- Inner wall of a chain bay in a vehicle's hull; outer face 300 from the centre plane. 30 a year. Places are (y, z) in mm, y from mid-wheelbase, z from the ground.
- Floor: z 149 from y −776 to 936, then rising outward at 54° at both ends.
- Top plate: underside z 496, solid from y −597 to −378 and 448 to 614. There it brings down 10 kN from a lift.
- Four 149 mm sprockets on axes at y ±244 and ±732, z 235, come in through the wall.
- Reducer: spigot 160 at (−488, 332), 1,410 N m. It is centred and screwed in a ring 244 across, which is welded to the wall's inner face.
- Four 20-thick tensioner brackets end on the wall. Two slope: undersides from (−692, 422) to (−608, 455), and mirrored about y −488. Two are level: undersides z 367, y −25 to 65 and 463 to 553.
- A spanner must reach the rear tensioner's two nuts in the bay, at (488, 362) under its bracket and (488, 392) above it. Their axis is 30 from the wall.
- Cable combs 5 thick sit at z 402, y ±70 and ±210.
- Ribs beside the axles bring up to 28 kN, upright in the wall's plane.

Most of the load lies in the wall's own plane, so a flat plate carries it edgewise. I take 5 mm S355 and laser-cut outline, openings and notches in one go; nothing is folded.

The sprocket openings are 158 across and sit 2 above the axles. That leaves 9 of plate between opening and floor, and 2.5 under the sprocket's teeth. The reducer's opening is 162, 1 clear all round its spigot.

The general top edge is at z 412, so cables can cross above it. Under the two solid strips of the top plate the wall rises to z 496 and takes the lift's load edgewise. The front rise is 444 wide at its foot, because the two sloping tensioner brackets end on it. The rear one is 224 wide and has a 120 x 56 opening for the spanner.

The rear top runs from y 404 to 572, so 124 of it lie under the strip, and the load crosses the opening on 26 of plate. With all 10 kN in mid-span and the ends held, that is 150 N m on 563 mm³, or 266 MPa against a yield of 355: it holds.

The opening's lower edge is at z 414, 17 above the upper nut and 47 above the lower one, so a straight spanner through it gets on neither. It takes a cranked one with a slim head, which for the lower nut comes down past the bracket's front end.

Four notches, 5.4 wide and 10 deep, hold the combs.

CAD program (build123d, mm):

```python
"""Left wall. The program's x is y along the hull, its y is z from the ground, and the wall's inner face lies on its z = 0."""

import math
from build123d import *

AXLE_PITCH = 488
TYRE_D = 470
AXLE_Z = TYRE_D / 2
AXLES = [(k - 1.5) * AXLE_PITCH for k in range(4)]
SKIN_T = 4
SKIN_BEND = 6
NOSE_Y, HULL_L, BELLY_Z, CHIN_Z, BROW_Z, HULL_TOP, UNDERCUT = -920, 2000, 145, 338, 448, 500, 142
TAIL_Y = NOSE_Y + HULL_L
UNDER_TOP = HULL_TOP - SKIN_T
BROW = UNDER_TOP - BROW_Z
HULL_LINE = [(NOSE_Y + BROW, UNDER_TOP), (NOSE_Y, BROW_Z), (NOSE_Y, CHIN_Z), (NOSE_Y + UNDERCUT, BELLY_Z),
             (TAIL_Y - UNDERCUT, BELLY_Z), (TAIL_Y, CHIN_Z), (TAIL_Y, BROW_Z), (TAIL_Y - BROW, UNDER_TOP)]
WALL_T = 5
WALL_TOP = 412
ACCESS_D = 158
DRIVE_A = -AXLE_PITCH
DRIVE_Z = 332
DRIVE_SPIGOT = 160
COMB_YS = (-210, -70, 70, 210)
COMB_T = 5
COMB_SINK = 10


def outline(points):
    """A closed face through (x, y) corners; a third number rounds that corner."""
    spots = [Vector(p[0], p[1]) for p in points]
    corners = []
    for k, (point, here) in enumerate(zip(points, spots)):
        back, on = (spots[k - 1] - here).normalized(), (spots[(k + 1) % len(spots)] - here).normalized()
        if len(point) < 3 or not point[2]:
            corners.append((here, None, here))
            continue
        half = math.acos(back.dot(on)) / 2
        run, rise = point[2] / math.tan(half), point[2] / math.sin(half) - point[2]
        corners.append((here + back * run, here + (back + on).normalized() * rise, here + on * run))
    edges = []
    for (start, middle, end), (following, _, _) in zip(corners, corners[1:] + corners[:1]):
        if middle is not None:
            edges.append(Edge.make_three_point_arc(start, middle, end))
        if (following - end).length > 1e-6:
            edges.append(Edge.make_line(end, following))
    face = Face(Wire(edges))
    return face if face.normal_at().Z > 0 else -face


def sheet_faces(points, t, bend):
    """The corners of both faces of a bent sheet. The metal lies left of the points; bend is the inner radius."""
    spots = [Vector(*p) for p in points]
    ways = [(b - a).normalized() for a, b in zip(spots, spots[1:])]
    near, far = [], []
    for spot, before, after in zip(spots, ways[:1] + ways, ways + ways[-1:]):
        turn = before.cross(after).Z
        across = spot + Vector(-before.Y - after.Y, before.X + after.X) * (t / (1 + before.dot(after)))
        radii = (0, 0) if abs(turn) < 1e-9 else (bend + t, bend) if turn > 0 else (bend, bend + t)
        near.append((spot.X, spot.Y, radii[0]))
        far.append((across.X, across.Y, radii[1]))
    return near, far


def corners_of(width, length, centre=(0, 0)):
    return [(centre[0] + i * width / 2, centre[1] + j * length / 2) for i in (-1, 1) for j in (-1, 1)]


def holes(diameter, places, length=60, rotation=(0, 0, 0), align=Align.CENTER):
    """Round holes in the piece that is being built, each centred on its place."""
    with Locations(*places):
        Cylinder(diameter / 2, length, rotation=rotation, align=align, mode=Mode.SUBTRACT)


def block(x, y, z, mode=Mode.ADD):
    """A box between the pairs of limits."""
    with Locations((min(x), min(y), min(z))):
        Box(abs(x[1] - x[0]), abs(y[1] - y[0]), abs(z[1] - z[0]), align=Align.MIN, mode=mode)


def rounded_box(width, length, radius, centre=(0, 0)):
    a, b, c, d = corners_of(width, length, centre)
    return outline([(*p, radius) for p in (a, c, d, b)])


side = 1

floor = [p[:2] for p in sheet_faces(HULL_LINE, SKIN_T, SKIN_BEND)[1]]
toe = [(a[0] + (b[0] - a[0]) * 0.7, a[1] + (b[1] - a[1]) * 0.7) for a, b in ((floor[3], floor[2]), (floor[4], floor[5]))]
far, near = [(112, WALL_TOP, 8), (84, UNDER_TOP)], [(222, WALL_TOP, 8), (222, WALL_TOP + 30, 4), (86, UNDER_TOP)]  # the wider hump carries the two sloping tensioner brackets
humps = []
for y in (-DRIVE_A, DRIVE_A):
    half = near if y == side * DRIVE_A else far
    humps += [(y + p[0], *p[1:]) for p in half] + [(y - p[0], *p[1:]) for p in half[::-1]]
rim = [(toe[0][0], WALL_TOP, 10), toe[0], (*floor[3], 8), (*floor[4], 8), toe[1], (toe[1][0], WALL_TOP, 10), *humps]
with BuildPart() as piece:
    extrude(outline(rim), WALL_T)
    holes(ACCESS_D, [(y, AXLE_Z + 2) for y in AXLES])
    holes(DRIVE_SPIGOT + 2, [(side * DRIVE_A, DRIVE_Z)])
    extrude(rounded_box(120, 56, 20, (-side * DRIVE_A, WALL_TOP + 30)), WALL_T, mode=Mode.SUBTRACT)
    for y in COMB_YS:
        block((y - COMB_T / 2 - 0.2, y + COMB_T / 2 + 0.2), (WALL_TOP - COMB_SINK, WALL_TOP), (0, WALL_T), Mode.SUBTRACT)

result = piece.part
```
